A gear motor charges a breaker's springs through a roller chain. Needed is the small sprocket on the motor's shaft.

- Motor: 14 rpm, 30 N m. Shaft 20 mm in diameter, with a 5 mm cross hole 12 mm to the left of the chain's centre plane.
- Chain: ISO 606 08B-1, 12.7 mm pitch, 8.5 mm rollers, link plates up to 11.8 mm high.
- Large wheel: 30 teeth, 143.9 mm between centres. Neither shaft can be shifted and there is no room for a tensioner.
- The large wheel must make one full turn in at most 15 s and give at least 42 N m.
- Free space along the shaft: 35 mm to the left of the chain's plane, 8 mm to the right.
- 800 sprockets a year, for 20,000 charges each.

With fixed centres and no tensioner, the tooth count has to give a whole, even number of links. Eleven teeth need 43.97 links, so a chain of 44 fits with about 0.4 mm of slack; twelve would need 44.4. The ratio of 30:11 turns the large wheel at 5.1 rpm, so a full turn takes 11.7 s, and gives up to 82 N m before losses.

The blank is turned from C45 and its teeth are milled, 7 mm wide to run between the chain's inner plates. Under the tooth gaps 8 mm of steel remain round the bore.

The inner plates stand 7.75 mm apart. Teeth of full width up to the tips would leave less than 0.4 mm at each side, and the plates could catch on their corners as the chain runs on. So both sides of the teeth are relieved on the lathe: by 1.6 mm each at the tips, with a radius of 13 mm. The tips are 3.8 mm wide, which leaves almost 2 mm at each side.

A hub extends to the left, over the shaft's cross hole, where a 5 mm pin transmits the torque: 30 N m / 20 mm = 1.5 kN at each side of the shaft. The hub's diameter is 30 mm, because the chain's plates can dip to 15.7 mm from the axis. The part is blackened.

The model, in FreeCAD:

```python
"""Motor sprocket."""

import math

import FreeCAD as App
import Part
from FreeCAD import Vector


def arm(centre, length, angle):
    return centre[0] + length * math.cos(math.radians(angle)), centre[1] + length * math.sin(math.radians(angle))


def heading(start, end):
    return math.degrees(math.atan2(end[1] - start[1], end[0] - start[0])) % 360


O = Vector(0, 0, 0)
RIGHT = Vector(1, 0, 0)
BACK = Vector(0, 1, 0)
UP = Vector(0, 0, 1)
CAM = (78, 315)
CHAIN_PITCH, CHAIN_ROLLER_D, CHAIN_LINKS = 12.7, 8.5, 44  # ISO 606, 08B-1
BIG_TEETH, SMALL_TEETH, SPROCKET_T = 30, 11, 7
TOOTH_TIP = 2.2  # above the pitch circle
TIP_RELIEF, RELIEF_R = 1.6, 13  # on each side of the teeth
MOTOR_SHAFT_BORE = 20.03
MOTOR_SHAFT = (46, 174.7)


def lever(*eyes):
    """The outline round eyes (u, v, radius), listed anticlockwise."""
    pairs = list(zip(eyes, eyes[1:] + eyes[:1]))
    normals = [heading(a, b) - math.degrees(math.acos((a[2] - b[2]) / math.dist(a[:2], b[:2]))) for a, b in pairs]
    edges = []
    for k, (a, b) in enumerate(pairs):
        sweep = (normals[k] - normals[k - 1]) % 360
        first, middle, last = [
            Vector(*arm(a, a[2], normals[k - 1] + turn), 0) for turn in (0, sweep / 2, sweep)
        ]
        edges.append(Part.Arc(first, middle, last).toShape())
        edges.append(Part.makeLine(last, Vector(*arm(b, b[2], normals[k]), 0)))
    return Part.Face(Part.Wire(edges))


def pitch_radius(teeth):
    return CHAIN_PITCH / 2 / math.sin(math.pi / teeth)


def chain_rollers():
    """The chain's pins, from where it runs off the chain wheel, against its travel."""
    big, small = pitch_radius(BIG_TEETH), pitch_radius(SMALL_TEETH)
    lean = math.degrees(math.asin((big - small) / math.dist(CAM, MOTOR_SHAFT)))
    start, wrap = heading(MOTOR_SHAFT, CAM) - 90 - lean, 180 + 2 * lean
    on_big, on_small = wrap / 360 * BIG_TEETH, (1 - wrap / 360) * SMALL_TEETH
    free = (CHAIN_LINKS - on_big - on_small) / 2
    step = math.dist(CAM, MOTOR_SHAFT) * math.cos(math.radians(lean)) / free
    pins = []
    for k in range(CHAIN_LINKS):
        if k <= on_big:
            pins.append(arm(CAM, big, start + 360 * k / BIG_TEETH))
        elif k <= on_big + free:
            pins.append(arm(arm(CAM, big, start + wrap), (k - on_big) * step, start + wrap + 90))
        elif k <= CHAIN_LINKS - free:
            pins.append(arm(MOTOR_SHAFT, small, start + wrap + 360 * (k - on_big - free) / SMALL_TEETH))
        else:
            pins.append(arm(arm(CAM, big, start), (CHAIN_LINKS - k) * step, start - 90))
    return pins


def tooth_gap(teeth):
    radius, seat = pitch_radius(teeth), CHAIN_ROLLER_D / 2 + 0.15
    return lever((radius, 0, seat), (radius + 6, 0, seat + 2.6))


def sprocket_teeth(teeth, centre):
    radius = pitch_radius(teeth)
    disc = Part.Face(Part.Wire([Part.makeCircle(radius + TOOTH_TIP)]))
    gap = tooth_gap(teeth)
    gaps = [gap.rotated(O, UP, 360 * k / teeth) for k in range(teeth)]
    # a gap faces a pin that lies on the wheel
    angle = heading(centre, min(chain_rollers(), key=lambda pin: abs(math.dist(pin, centre) - radius)))
    return disc.cut(gaps).rotated(O, UP, angle)


def relieved_disc(teeth):
    """Its sides curve in toward the tips of the teeth, so that the chain's inner plates don't catch on them."""
    side = SPROCKET_T / 2
    foot = pitch_radius(teeth) + TOOTH_TIP - math.sqrt(RELIEF_R**2 - (RELIEF_R - TIP_RELIEF) ** 2)
    # Each arc runs on past the tips
    right = [Vector(*arm((side - RELIEF_R, foot), RELIEF_R, turn), 0) for turn in (0, 17, 34)]
    left = [Vector(-p.x, p.y, 0) for p in reversed(right)]
    start, end = Vector(-side, 0, 0), Vector(side, 0, 0)
    edges = [
        Part.makeLine(start, end),
        Part.makeLine(end, right[0]),
        Part.Arc(*right).toShape(),
        Part.makeLine(right[-1], left[0]),
        Part.Arc(*left).toShape(),
        Part.makeLine(left[-1], start),
    ]
    return Part.Face(Part.Wire(edges)).revolve(O, RIGHT, 360)


# The teeth are drawn in XY; the turn takes x to y, y to z and z to x.
# They start at twice their width, and the relieved disc trims them
across = App.Placement(Vector(-SPROCKET_T, 0, 0), App.Rotation(Vector(1, 1, 1), 120))
sprocket = sprocket_teeth(SMALL_TEETH, MOTOR_SHAFT).extrude(UP * (2 * SPROCKET_T)).transformed(across.toMatrix())
sprocket = sprocket.common(relieved_disc(SMALL_TEETH))
sprocket = sprocket.fuse(Part.makeCylinder(30 / 2, 17, Vector(-17, 0, 0), RIGHT)).removeSplitter()
sprocket = sprocket.cut(Part.makeCylinder(MOTOR_SHAFT_BORE / 2, 17 + SPROCKET_T, Vector(-17, 0, 0), RIGHT))
sprocket = sprocket.cut(Part.makeCylinder(5 / 2, 40, Vector(-12, -20, 0), BACK))

result = sprocket.removeSplitter()
Part.show(result)
```
